- Hinge axle for one end of a lifting linkage; a table has two, so 3,000 a year.
- It passes through two steel channel webs, each 3 mm thick with a 20.4 mm hole. Their outer faces are 470 mm apart.
- Between the webs, a pair of arms turns on it in two plastic bushes. These have a 20.2 mm bore when fitted and are 21.5 mm long, and their outer ends lie 231 mm either side of the middle.
- Load: 3,350 N at each bush, passed to the web beside it.
- It is pushed in from one side during assembly, must then stay put without squeezing the webs together, and must come out again with hand tools.
- Splashed water and hair, no greasing.

Bush and web are close together, so the axle sees little bending: 3,350 N x 13 mm, or about 60 MPa on a 20 mm bar, counting the threaded hole in its end. Plain C45 bar carries that easily and needs no turning on its diameter, only on its ends.

The length is 472 mm, 2 mm more than the width over the webs. A large washer on each end therefore seats on the axle and not on the channel, so a tight screw cannot pinch the webs. Each end is tapped M8, with 21 mm of thread, for that screw.

Both ends have a 1 mm chamfer that leads the axle through the webs and bushes. Zinc plating keeps it smooth in damp rooms, where powder coat would take up most of the 0.2 mm of bush play.

CAD program (FreeCAD, mm):

```python
"""Axle."""

import FreeCAD as App
import Part
from FreeCAD import Vector

FRAME_W = 470
AXLE_D = 20
AXLE_PROUD = 1
AXLE_TAP = (8, 6.8, 21)
AXLE_L = FRAME_W + 2 * AXLE_PROUD


def tapped(d, core, depth):
    """Cutter for a tapped hole below z = 0."""
    thread = Part.makeCylinder(d / 2, depth, Vector(0, 0, 0), Vector(0, 0, -1))
    drill = Part.makeCylinder(core / 2, depth + 6, Vector(0, 0, 0), Vector(0, 0, -1))
    return thread.fuse(drill)


hole = tapped(*AXLE_TAP).translated(Vector(0, 0, AXLE_L / 2))

half = Part.makeCylinder(AXLE_D / 2, AXLE_L / 2)
end_edges = [e for e in half.Edges if e.BoundBox.ZMin > AXLE_L / 2 - 0.1]
half = half.makeChamfer(AXLE_PROUD, end_edges).cut(hole)

result = half.fuse(half.mirror(Vector(0, 0, 0), Vector(0, 0, 1)))
Part.show(result)
```
